The fixed half of a small direct-drive camera motor needs a core that carries its winding and both bearings in line and bolts to a plastic wall; 400 are needed a year. With the wall's face as zero, the wound stator, 10 mm in bore and 20 mm outside, sits from 3.5 to 8.5 mm, and a 24 mm magnet ring turns round it from 3.2 mm up. Two flanged bearings, 5 x 8 x 2.5 mm with 9.2 x 0.6 mm flanges, carry a 5 mm spindle, and the wall offers an 11 mm opening, three 2.3 mm screw holes on a 9.5 mm radius and a wire passage 8.5 mm from the axis, opposite one of them. Torque peaks at 0.035 N m, and the camera head loads the bearings with about 5 N.

The loads are small. What matters is that both bearings and the stator share one axis, or the magnet ring rubs. I turn the core from 6061-T6, which also leads the winding's heat to the flange.

One straight 7.99 mm bore runs right through and grips both 8 mm bearings lightly. Their flanges stop on its two ends, 9.5 mm apart, so no inner shoulders are needed. A 0.2 mm chamfer at each end starts them.

Outside, a 10 mm spigot carries the stator, which stops on an 11.6 mm shoulder at 3.5 mm. The spigot's wall is 1 mm. The flange is 24 mm across and 2.5 mm thick, which leaves 0.7 mm to the magnet ring. It has three holes for M2 screws on the 9.5 mm radius and a 2 mm hole for the wires.

The part in CadQuery (millimetres):

```python
"""Axis hub."""

import math
import cadquery as cq

AXIS_D = 24
AXIS_FLANGE = 2.5
AXIS_BOLTS = 9.5
SPIGOT_D = 10
SPIGOT_L = 9.5
STATOR_Z = (3.5, 8.5)
BOLTS = [(AXIS_BOLTS * math.cos(math.radians(a)), AXIS_BOLTS * math.sin(math.radians(a))) for a in (0, 120, 240)]
LEAD_AT, LEAD_IN = (-8.5, 0), 0.2  # where the stator's wires pass the hub; the chamfer of a bearing seat
BEARING_SEAT = 7.99


def axis_hub_profile():
    r = SPIGOT_D / 2
    return [(AXIS_D / 2, 0), (AXIS_D / 2, AXIS_FLANGE), (r + 0.8, AXIS_FLANGE), (r + 0.8, STATOR_Z[0]), (r, STATOR_Z[0]), (r, SPIGOT_L - 0.3), (r - 0.3, SPIGOT_L)]


seat = BEARING_SEAT / 2
hub = (
    cq.Workplane("XZ")
    .polyline([(seat, LEAD_IN), (seat + LEAD_IN, 0), *axis_hub_profile(), (seat + LEAD_IN, SPIGOT_L), (seat, SPIGOT_L - LEAD_IN)])
    .close()
    .revolve(360, (0, 0), (0, 1))
    .copyWorkplane(cq.Workplane("XY"))
    .pushPoints(BOLTS + [LEAD_AT])
    .circle(2 / 2)
    .cutBlind(AXIS_FLANGE)
)

result = hub
```
